The last pair of legs under a conveyor table needs a diagonal against sideways sway. Heights are from the floor.

- Legs: 70 mm square steel tubes, welded to the frame above, their centrelines 1,900 mm apart.
- The diagonal's axis meets one centreline at 230 mm and the other at 1,090 mm.
- It lies on the legs' outer end faces, under the table's end, which reaches 115 mm further out. People walk past there, so it should stand out by less than 10 mm.
- Side load at the top: 1 kN, a tenth of the weight of table and packs.
- The frame's welded corners carry part of the load when it comes from the other side.
- Legs and frame are painted mild steel.
- One per machine, 25 a year.

The diagonal is 2,086 mm long between the centrelines, at 24.4°. A flat bar of 40 × 6 mm stands out only 6 mm, so nobody catches on it. It is S235, sawn square, welded to both legs and painted with the frame.

As a tie it has plenty in hand: 1,000 / cos 24.4° = 1,100 N on 240 mm² is under 5 MPa.

As a strut it is weak. It buckles at about π² × 210,000 × 720 / 2,086² = 340 N, so for load from the other side the welded corners do most of the work. A tube would carry both ways but stand out further from the legs.

The bar is 2,110 mm long. Each end runs 12 mm past the leg's centreline, which gives the welds about 50 mm of overlap and keeps the square-cut corners inside the leg's face.

The part in CadQuery (millimetres):

```python
"""End brace, drawn level along X with its middle at the origin; on the legs it slopes at 24.4 degrees."""

import math
import cadquery as cq

END_STAND_Y = 950
BRACE_Z, BRACE_SECTION = (230, 1090), (40, 6)

(wide, thick), span = BRACE_SECTION, math.hypot(2 * END_STAND_Y, BRACE_Z[1] - BRACE_Z[0])
length = 2 * (round(span / 10) * 5 + 10)

result = cq.Workplane("XY").box(length, thick, wide)
```
